Two upright swivels of a monitor arm each need a bearing between a steel or aluminium spigot and its aluminium socket. That makes 200,000 a year. Measure from the socket's mouth, z = 0.

The socket is reamed to 25 mm, at least 29 mm deep, and measures at least 33.4 mm across its outside. The spigot is 21.9 mm across and hangs from a wide shoulder, with a root radius of up to 1 mm. An M6 set screw enters through the socket's wall at z = −17 and stands in a groove in the spigot, centred 18.5 mm below the shoulder.

The bearing carries about 100 N downward and 50 N m of bending, or 110 N m when someone leans on the screen. The screen droops by any play, so there should be none in the socket. The bearing must not turn with the spigot. Movement is slow, by hand, with grease at assembly.

Set screw and groove line up only if the shoulder sits 18.5 − 17 = 1.5 mm above the mouth, so the flange is 1.5 mm thick. It is 33 mm across and takes the weight. The body reaches 28.5 mm down. Bending then presses its ends with about 6 × 50,000 / (22 × 28.5²) = 17 MPa, and 37 when someone leans, which acetal bears.

A slit runs the whole length, 1.5 mm wide at the flange's rim and 1.2 mm at the bore, to let the sleeve spring into the socket without play. A body 25 mm across, no bigger than the socket, would have nothing to spring with: moulded 0.1 mm small, it would have 0.1 mm of play. So the body is 25.2 mm across when free, give or take 0.1; the socket closes the slit by 0.2π = 0.6 mm, and by 0.9 mm at most. Opposite the slit, a 6.6 mm hole lets the set screw through, and the screw keeps the sleeve from turning. A 45 degree bevel at the top of the bore clears the spigot's root radius.

It is moulded on its side, so the outside needs no draft along its length. The bore's core does need draft, so the bore is reamed to 22 mm afterwards, with the body held closed in a 25 mm ring, as in its socket. Let go, the bore opens to 22.2 mm, and the model shows it so.

The model, in CadQuery:

```python
"""Sleeve. Slit, so that it springs to its socket; drawn free. z = 0 is the underside of the flange; the set screw passes through the hole at +x and keeps it from turning."""

from math import radians, tan
import cadquery as cq

DRAFT = 1.5
drag_drop = 17
socket_d = 25
spigot_d = 22
spigot_l = 30
spigot_fillet = 1
groove_w = 6.6
sleeve_flange_d, sleeve_flange_t, sleeve_slit = 33, 1.5, 1.5
sleeve_l = spigot_l - sleeve_flange_t
sleeve_spring = 0.2  # body and bore are this much larger across when free than in the socket
body_d, bore_d = socket_d + sleeve_spring, spigot_d + sleeve_spring


def lean(depth, draft=DRAFT):
    return depth * tan(radians(draft))


def turned(*profile):
    """A profile of (r, z) points revolved about z."""
    return cq.Workplane("XZ").polyline(profile).close().revolve(360, (0, 0, 0), (0, 1, 0))


def sleeve_bore(machined):
    r = bore_d / 2 if machined else (bore_d - 0.1) / 2
    end_r = r if machined else r - lean(spigot_l, 0.55)
    bore = turned((0, -sleeve_l), (end_r, -sleeve_l), (r, sleeve_flange_t), (0, sleeve_flange_t))
    mouth_r, mouth_l = bore_d / 2 + spigot_fillet, spigot_fillet + 0.5
    mouth_z = sleeve_flange_t - mouth_l
    mouth = turned((0, mouth_z), (mouth_r - mouth_l, mouth_z), (mouth_r, sleeve_flange_t), (0, sleeve_flange_t))
    return bore.union(mouth)


machined = True

# drafted from the parting at x = 0
rise = lean(sleeve_flange_d, 0.55)
drafted = (
    cq.Workplane("XZ")
    .polyline([
        (0, 0),
        (sleeve_flange_d, rise),
        (sleeve_flange_d, sleeve_flange_t),
        (-sleeve_flange_d, sleeve_flange_t),
        (-sleeve_flange_d, rise),
    ])
    .close()
    .extrude(sleeve_flange_d, both=True)
)
flange = cq.Workplane("XY").circle(sleeve_flange_d / 2).extrude(sleeve_flange_t).intersect(drafted)

body = turned((0, -sleeve_l), (body_d / 2 - 0.5, -sleeve_l), (body_d / 2, 1 - sleeve_l), (body_d / 2, sleeve_flange_t), (0, sleeve_flange_t))

screw_hole = cq.Workplane("YZ", origin=(0, 0, -drag_drop)).circle(groove_w / 2).extrude(socket_d)

# the slit narrows inwards from the rim of the flange
slit_x, slit_depth = -sleeve_flange_d / 2, 7
slit_end = sleeve_slit / 2 - lean(slit_depth)
slit = (
    cq.Workplane("XY", origin=(0, 0, -sleeve_l / 2))
    .polyline([
        (slit_x, -sleeve_slit / 2),
        (slit_x + slit_depth, -slit_end),
        (slit_x + slit_depth, slit_end),
        (slit_x, sleeve_slit / 2),
    ])
    .close()
    .extrude(spigot_l, both=True)
)

result = flange.union(body).cut(sleeve_bore(machined)).cut(screw_hole).cut(slit)
```
